This part is a complete throwaway sample cell for a photometer: open at the top, square and clear. Five million are needed a year, at three euro cents each, packed. Heights are from the standing face.

- Outside: 12.5 mm square at most, 45 mm high.
- Holder: pocket 12.65 to 13 mm square, 30 mm deep; its spring takes up 1.2 mm of play.
- Light: 10 mm path; beams 6 mm wide and 4 mm high, centred at 8.5, 15 and 20 mm; 340 to 800 nm. Path error at each, including ±0.05 mm for manufacture: 0.125 mm at most.
- Capacity: at least 4.5 mL to the brim.
- Cap: soft plug, 10.5 mm square, reaching 4 mm below the rim; even squeeze on four sides.
- Contents: water, buffers, brief ethanol; 50 °C.
- Handling: 10 N pinch in wet gloves; holding faces and direction must be evident.
- It stands without rocking.

Three cents rules out joints and second operations, so I mould the cell in one shot from clear medical polystyrene, which tolerates brief ethanol.

The core needs draft, but draft alters the path. With 0.25° a side and exactly 10 mm at 14.25 mm height, the outer beams are 0.05 mm off; manufacture brings that to 0.10 mm. Matching draft outside keeps the windows parallel.

A 10 mm square bore holds only 4.4 mL. I therefore move the two unlit walls out to between 10.07 and 10.45 mm apart, which gives 4.52 mL. Above 36.5 mm the windows ease out to a square seat, so the plug is squeezed by 0.05 to 0.08 mm both ways.

The gate is central, in a hollow under a domed floor, and its pip ends 0.8 mm above the bench. Grooves 0.1 mm deep form ribs on the unlit walls and run out at the base, so the cavity can draw. An arrow sunk into one window at the rim shows direction without adding width.

The model, in FreeCAD:

```python
"""Cuvette."""

from math import asin, cos, degrees, radians, sin, sqrt, tan

import FreeCAD as App
import Part
from FreeCAD import Vector

WIDTH = 12.5  # at the rim
HEIGHT = 45
DRAFT = 0.25
PATH = 10  # standard light path
LOW_BEAM, HIGH_BEAM = 8.5, 20  # standard beam heights, with 15 between them
PATH_Z = (LOW_BEAM + HIGH_BEAM) / 2  # the path is exact here, and within 0.05 at every beam
WINDOW_TOP = 36.5  # above it the windows ease out to the seat
CORNER_R = 0.8
SEAT = 10.45  # the grip walls run on down from it, which gives 4.5 mL to the brim
SEAT_L = 4
MOUTH = 10.9
MOUTH_R = 1
LEAD_IN = 0.5
FLOOR = 1
FLOOR_R = 0.3
DOME_D = 6.5
DOME_RISE = 1
HOLLOW_D = 6  # under the dome; keeps the floor even and takes the gate's stub
PIP_D = 1.6  # gate pip
PIP_Z = 0.8  # its end above the standing face; a hot tip's stub of 0.3 stays 0.5 clear
RIBS = 10
RIB_PITCH = 1
GROOVE_R = 0.25
GROOVE_DEPTH = 0.1
GROOVE_TOP = 45
RUN_OUT = 1.5
ARROW_W = 2.5
ARROW_L = 3.4
ARROW_DEPTH = 0.1  # sunk, so that nothing stands proud of the window
ARROW_DRAFT = 0.5  # it is open to the rim, and its steel draws that way
ARROW_FACE = 0.9  # size of its floor against its outline; the flanks are bevelled


def outside_half(z):
    """Half the outside width at height z."""
    return WIDTH / 2 - (HEIGHT - z) * tan(radians(DRAFT))


def seat_half(z):
    """Half the width between the grip walls at height z."""
    return SEAT / 2 - (HEIGHT - LEAD_IN - z) * tan(radians(DRAFT))


def path_half(z):
    """Half the light path at height z."""
    return PATH / 2 + (z - PATH_Z) * tan(radians(DRAFT))


def block(x0, y0, z0, x1, y1, z1):
    """A drafted block about Z, with half sizes x0, y0 at height z0 and x1, y1 at z1."""
    wedge = Part.makeWedge(-x0, z0, -y0, -y1, -x1, x0, z1, y0, y1, x1)
    return wedge.rotated(Vector(0, 0, 0), Vector(1, 0, 0), 90)


def top_wire(shape):
    """Outline of the highest face."""
    return max(shape.Faces, key=lambda f: f.CenterOfMass.z).OuterWire


def bottom_wire(shape):
    """Outline of the lowest face."""
    return min(shape.Faces, key=lambda f: f.CenterOfMass.z).OuterWire


def chamber():
    """The room for the sample, from the floor to the mouth."""
    seat_top = HEIGHT - LEAD_IN
    seat_bottom = seat_top - SEAT_L

    # Square seat and its lead-in
    low, high = seat_half(seat_bottom), seat_half(seat_top)
    seat = block(low, low, seat_bottom, high, high, seat_top)
    seat = seat.makeFillet(CORNER_R, [e for e in seat.Edges if e.BoundBox.ZLength > 1])
    a = MOUTH / 2
    b = a - MOUTH_R
    c = b + MOUTH_R * sqrt(0.5)
    side = Part.LineSegment(Vector(a, -b, HEIGHT), Vector(a, b, HEIGHT)).toShape()
    corner = Part.Arc(Vector(a, b, HEIGHT), Vector(c, c, HEIGHT), Vector(b, a, HEIGHT)).toShape()
    mouth = Part.Wire([
        e.rotated(Vector(0, 0, 0), Vector(0, 0, 1), 90 * i) for i in range(4) for e in (side, corner)
    ])
    lead_in = Part.makeLoft([top_wire(seat), mouth], True, True)

    # Room between the windows, eased out to the seat
    room = block(
        seat_half(FLOOR), path_half(FLOOR), FLOOR,
        seat_half(WINDOW_TOP), path_half(WINDOW_TOP), WINDOW_TOP,
    )
    room = room.makeFillet(CORNER_R, [e for e in room.Edges if e.BoundBox.ZLength > 1])
    room = room.makeFillet(FLOOR_R, [e for e in room.Edges if e.CenterOfMass.z < FLOOR + 0.01])
    ease = Part.makeLoft([top_wire(room), bottom_wire(seat)], True, True)
    return room.multiFuse([ease, seat, lead_in]).removeSplitter()


def dome(diameter, z):
    """A low spherical cap that stands at height z."""
    radius = ((diameter / 2) ** 2 + DOME_RISE ** 2) / (2 * DOME_RISE)
    drop = radius - DOME_RISE  # from the cap's base to the sphere's centre
    return Part.makeSphere(radius, Vector(0, 0, z - drop), Vector(0, 0, 1), degrees(asin(drop / radius)), 90)


def groove():
    """A thin round bar with a pointed top, from below the base to the height of the rim."""
    shoulder = GROOVE_TOP - RUN_OUT
    bar = Part.makeCylinder(GROOVE_R, shoulder + FLOOR, Vector(0, 0, -FLOOR))
    return bar.fuse(Part.makeCone(GROOVE_R, 0, RUN_OUT, Vector(0, 0, shoulder)))


def arrow():
    """A shallow triangle that hangs from the rim, from its floor out to the window."""
    outlines = []
    for depth, size, lean in ((ARROW_DEPTH, ARROW_FACE, ARROW_DRAFT), (0, 1, 0)):
        y = depth - WIDTH / 2
        length = size * ARROW_L
        left = Vector(-size * ARROW_W / 2, y, HEIGHT)
        tip = Vector(0, y - length * sin(radians(lean)), HEIGHT - length * cos(radians(lean)))
        right = Vector(size * ARROW_W / 2, y, HEIGHT)
        outlines.append(Part.makePolygon([left, tip, right, left]))
    return Part.makeLoft(outlines, True, True)


# Body
base = outside_half(0)
cuvette = block(base, base, 0, WIDTH / 2, WIDTH / 2, HEIGHT)
cuvette = cuvette.cut(chamber())

# Domed floor, with the gate pip in its hollow
cuvette = cuvette.fuse(dome(DOME_D, FLOOR))
cuvette = cuvette.cut(dome(HOLLOW_D, 0))
cuvette = cuvette.fuse(Part.makeCylinder(PIP_D / 2, FLOOR, Vector(0, 0, PIP_Z))).removeSplitter()

# Grooves between the ribs; they lean with the wall
leaning = groove().rotated(Vector(0, 0, 0), Vector(0, 1, 0), DRAFT)
grooves = []
for angle in (0, 180):
    for i in range(RIBS + 1):
        place = Vector(outside_half(0) + GROOVE_R - GROOVE_DEPTH, (i - RIBS / 2) * RIB_PITCH, 0)
        grooves.append(leaning.translated(place).rotated(Vector(0, 0, 0), Vector(0, 0, 1), angle))
cuvette = cuvette.cut(grooves)

# Arrow
cuvette = cuvette.cut(arrow())

result = cuvette
Part.show(result)
```
